When a robot's upper arm overruns its forward limit, a rubber-like buffer on the arm must strike something solid on the turret. This is that piece; 400 a year.

Datum: the shoulder axis, at the turret's milled pad. Angles run counter-clockwise from the rearward horizontal, seen from the arm's side.

- The pad spans radius 100 to 128 mm, from 230° to 298°. The iron there is 28 mm thick and may be drilled and tapped.
- The buffer is Ø30, centred at radius 116 mm and 18 mm above the pad. It must land squarely at 201°.
- The blow is 12.4 kN along the circle, toward rising angles.
- The drive's flange fills everything inside radius 95 mm.
- The arm sweeps past 34 mm above the pad.
- The piece must come off without dismantling the drive.

The buffer lands at 201° but the pad begins at 230°, so the block has to reach forward along the circle. It is a ring sector from 201° to 300°, radius 104 to 128 mm. That clears the drive's flange by 9 mm. At 30 mm thick it passes 4 mm under the arm.

Screws alone would have to hold 12.4 kN by friction, so two hardened Ø12 dowels take the blow and two M10 screws, heads sunk, only hold the block down. The dowel nearer the blow sits in a reamed hole and sees about 14.6 kN. Over 12 x 20 mm that is 61 N/mm², easy for C45.

The farther dowel stands in a 12 x 14 mm slot that points at the first, so their 109 mm spacing need not be exact.

The outline is plasma-cut from plate. Holes and slot are milled from both sides, and the block is tumbled and blackened.

The model, in build123d:

```python
"""Stop block."""

import math
from typing import NamedTuple
from build123d import *

LEAD_IN = 0.5
PITCH = {3: 0.5, 4: 0.7, 5: 0.8, 6: 1, 8: 1.25, 10: 1.5, 12: 1.75, 14: 2, 16: 2}
CLEARANCE = {3: 3.4, 4: 4.5, 5: 5.5, 6: 6.6, 8: 9, 10: 11, 14: 15.5, 16: 17.5}
OUT = (0, 0, 1)
IN = (0, 0, -1)


def polar(r, angle, about=(0, 0)):
    return (about[0] + r * math.cos(math.radians(angle)), about[1] + r * math.sin(math.radians(angle)))


def on_z(z, spots=((0, 0),)):
    return [(x, y, z) for x, y in spots]


def corner(a, b, c):
    """The round of radius b[2] in the corner a, b, c: centre, signed radius, and its two ends."""
    here = Vector(*b[:2])
    u, v = (Vector(*a[:2]) - here).normalized(), (Vector(*c[:2]) - here).normalized()
    half = math.radians(u.get_angle(v)) / 2
    centre = here + (u + v).normalized() * b[2] / math.sin(half)
    return centre, math.copysign(b[2], v.cross(u).Z), here + u * b[2] / math.tan(half), here + v * b[2] / math.tan(half)


def path(points):
    """Lines through the points (x, y), rounded at those that have a radius as well."""
    edges, last = [], Vector(*points[0][:2])
    for a, b, c in zip(points, points[1:], [*points[2:], None]):
        if c and len(b) > 2 and b[2]:
            centre, r, start, end = corner(a, b, c)
            edges += [Edge.make_line(last, start), Edge.make_three_point_arc(start, centre + (Vector(*b[:2]) - centre).normalized() * abs(r), end)]
            last = end
        else:
            edges.append(Edge.make_line(last, b[:2]))
            last = Vector(*b[:2])
    return edges


def tangents(outline):
    """For each circle of an outline: the circle, the outward direction where it is reached, and the angle from there to where it is left."""
    out = [math.degrees(math.atan2(b[1] - a[1], b[0] - a[0]) - math.asin((b[2] - a[2]) / math.dist(a[:2], b[:2]))) - 90 for a, b in zip(outline, outline[1:] + outline[:1])]
    return [(c, out[k - 1], (out[k] - out[k - 1]) % 360 - 360 * (c[2] < 0)) for k, c in enumerate(outline)]


def shape(outline, grow=0.0):
    """The face within an outline."""
    arcs = [[polar(c[2] + grow, start + sweep * f, c) for f in (0, 0.5, 1)] for c, start, sweep in tangents(outline)]
    return Face(Wire([e for a, b in zip(arcs, arcs[1:] + arcs[:1]) for e in (Edge.make_three_point_arc(*a), Edge.make_line(a[2], b[0]))]))


def profile_face(points):
    return Face(Wire(path([*points, points[0]])))


def spun(points):
    """The solid of a profile (radius, z) about Z."""
    return Solid.revolve(Plane.XZ * profile_face(points), 360, Axis.Z)


class Holes(NamedTuple):
    """Like holes, with their mouths at the points "at" of a face that looks along "way". kind: plain, tapped, seat (H7, with a lead-in) or sunk (countersunk)."""
    d: float
    depth: float
    at: list
    way: tuple = OUT
    kind: str = "plain"
    counterbore: tuple = ()
    pitch: float = 0
    point: float = 0  # the drill's point stays under the floor

    def places(self, height=0.0):
        return [Location(Plane(Vector(p) + Vector(self.way) * height, z_dir=self.way)) for p in self.at]

    def lead(self):
        return self.pitch or PITCH[self.d]

    def core(self):
        """The tap drill."""
        return round(self.d - self.lead() + 0.01, 1)

    def threads(self):
        return [thread(self.d, p, Vector(p) - Vector(self.way) * self.depth, pitch=self.lead()) for p in self.at]


def thread(d, start, end, male=False, pitch=0):
    return {"male": male, "d": d, "pitch": pitch or PITCH[d], "from": tuple(start), "to": tuple(end)}


def sunk_d(d):
    """The countersink for the ISO 10642 screw of a clearance hole d."""
    return 2.24 * next(m for m, hole in CLEARANCE.items() if hole == d)


def drill(*features):
    tools = []
    for h in features:
        r, over = h.d / 2, 1.5
        wall = [(r, over), (r, -h.depth)]
        if h.kind == "tapped":
            wall += [(h.core() / 2, -h.depth), (h.core() / 2, -h.depth - 3 * h.lead())]
        elif h.kind in ("seat", "sunk"):
            mouth = LEAD_IN if h.kind == "seat" else sunk_d(h.d) / 2 - r
            wall[:1] = [(r + mouth + 0.3, 0.3), (r, -mouth)]
        elif h.counterbore:
            wall[:1] = [(h.counterbore[0] / 2, over), (h.counterbore[0] / 2, -h.counterbore[1]), (r, -h.counterbore[1])]
        tool = spun([(0, wall[0][1]), *wall, (0, wall[-1][1] - h.point)])
        tools += [place * tool for place in h.places()]
    if tools:
        add(tools, mode=Mode.SUBTRACT)


def plate(face, t, *features, edge=0.0):
    """A flat piece t thick, with its holes; edge: the chamfer round both faces."""
    with BuildPart() as piece:
        extrude(face, amount=t, dir=OUT)
        if edge:
            chamfer(piece.edges().filter_by(Plane.XY), edge)
        drill(*features)
    return piece.part


STOP_ARC = (201, 300)
STOP_R = 116
STOP_W = 24
STOP_T = 30
STOP_DOWEL, STOP_DOWEL_ANGLES = (12, 40, 20), (236, 292)  # the dowels take the blow
STOP_BOLTS, STOP_DOWELS = [polar(STOP_R, a) for a in (256, 279)], [polar(STOP_R, a) for a in STOP_DOWEL_ANGLES]
STOP_HOLES = Holes(11, STOP_T, on_z(STOP_T, STOP_BOLTS), counterbore=(18, 11))
STOP_DOWEL_HOLE = Holes(STOP_DOWEL[0], STOP_DOWEL[1] - STOP_DOWEL[2] + 1, on_z(0, STOP_DOWELS[:1]), IN, "seat")
STOP_SLOT_TRAVEL = 2  # the dowel far from the blow stands in a slot that points at the near one, and takes up the scatter of their distance
STOP_SLOT = [(*polar(STOP_SLOT_TRAVEL / 2, sum(STOP_DOWEL_ANGLES) / 2 + turn, STOP_DOWELS[1]), STOP_DOWEL[0] / 2) for turn in (-90, 90)]


def stop_face():
    with BuildSketch() as stop:
        Circle(STOP_R + STOP_W / 2)
        Circle(STOP_R - STOP_W / 2, mode=Mode.SUBTRACT)
        Polygon((0, 0), *[polar(2 * STOP_R, a) for a in STOP_ARC], align=None, mode=Mode.INTERSECT)
        fillet(stop.vertices(), 2)
    return stop.sketch.face()


blank, slot = plate(stop_face(), STOP_T, STOP_HOLES, STOP_DOWEL_HOLE), shape(STOP_SLOT)
with BuildPart() as stop:
    add(blank)
    extrude(slot, amount=STOP_DOWEL_HOLE.depth, dir=OUT, mode=Mode.SUBTRACT)
    chamfer(stop.edges(Select.LAST).group_by(Axis.Z)[0], LEAD_IN)

result = stop.part
```
